The base of a floor-standing vacuum machine is a welded rectangle, 1250 mm wide and 680 mm deep outside, of 40 mm square members; this one closes the rear and meets the two end members at the corners. Behind it hangs a pump shelf on four M8 bolts, at 145, 285, 425 and 565 mm from the left end, seen from the front, and 22 mm above the underside. Shelf and pump weigh 355 N, centred 115 mm behind the rear face, and the shelf's lip bears on that face down to 10 mm above the underside. The bolts must not crush the member. The frame is coated after welding and stands in a laboratory; 30 are needed a year.

The overhanging shelf's load lies 135 mm behind this member's middle and twists it with 355 N x 135 mm = 48 N·m. A closed section suits that: in 40 x 40 x 2 mm tube the shear is 48,000 / (2 x 38² x 2) = 8 MPa. S235 tube is sawn, welds readily and takes the coating.

Both ends are mitred at 45°, with the rear face at the full 1250 mm, so the corners close without caps. The shelf tips about the foot of its lip, 12 mm under the bolts, so each bolt pulls with 355 N x 115 mm / 12 mm / 4 = 0.85 kN. Tightening on to a hollow tube would dent its walls. The four holes are therefore 14 mm and go through both walls, to take welded sleeves that carry the clamping force. A 4 mm hole in the underside lets hot air out during welding.

The part in FreeCAD (millimetres):

```python
"""Rear sill, about the middle of its length and section.

As built in, x points down, y to the front and z to the left end, seen from the front;
RIGHT and REAR only name the part's own +x and +y.
"""

import FreeCAD as App
import Part
from FreeCAD import Vector

RIGHT = Vector(1, 0, 0)
REAR = Vector(0, 1, 0)
WIDTH = 1250
TUBE, TUBE_R = 40, 3
TUBE_WALL, TUBE_VENT = 2, 4
BASE_Z = 90
TOWER_X = 670
BAY_W = TOWER_X - TUBE
BAY_MID = TUBE + BAY_W / 2
SHELF_BOLTS, SHELF_BOLT_Z, SILL_SLEEVE_D = (-210, -70, 70, 210), 112, 14


def drill(shape, d, start, way, depth):
    return shape.cut(Part.makeCylinder(d / 2, depth, start, way))


def rounded_bar(size, radius, length):
    """Square bar along z about its middle, with rounded long edges."""
    bar = Part.makeBox(size, size, length, Vector(-size / 2, -size / 2, -length / 2))
    return bar.makeFillet(radius, [e for e in bar.Edges if e.BoundBox.ZLength > length / 2])


def box_tube(length):
    """Frame tube along z about its middle, vented for welding on its +x face."""
    outer = rounded_bar(TUBE, TUBE_R, length)
    inner = rounded_bar(TUBE - 2 * TUBE_WALL, TUBE_R - TUBE_WALL, length + 2 * TUBE)
    return drill(outer.cut(inner), TUBE_VENT, Vector(0, 0, 0), RIGHT, TUBE)


def mitres(shape, length):
    """Both ends at 45 degrees; the -y face stays longest."""
    long_z = length / 2 + TUBE / 2
    short_z = length / 2 - 3 * TUBE / 2
    outline = Part.makePolygon([
        Vector(-TUBE, -TUBE, -long_z),
        Vector(-TUBE, TUBE, -short_z),
        Vector(-TUBE, TUBE, short_z),
        Vector(-TUBE, -TUBE, long_z),
        Vector(-TUBE, -TUBE, -long_z),
    ])
    return shape.common(Part.Face(outline).extrude(RIGHT * (2 * TUBE)))


# The tube starts overlong; the mitres bring it to WIDTH
sill = mitres(box_tube(WIDTH + TUBE), WIDTH)
for x in SHELF_BOLTS:
    start = Vector(BASE_Z + TUBE / 2 - SHELF_BOLT_Z, -TUBE / 2, WIDTH / 2 - BAY_MID - x)
    sill = drill(sill, SILL_SLEEVE_D, start, REAR, TUBE)

result = sill
Part.show(result)
```
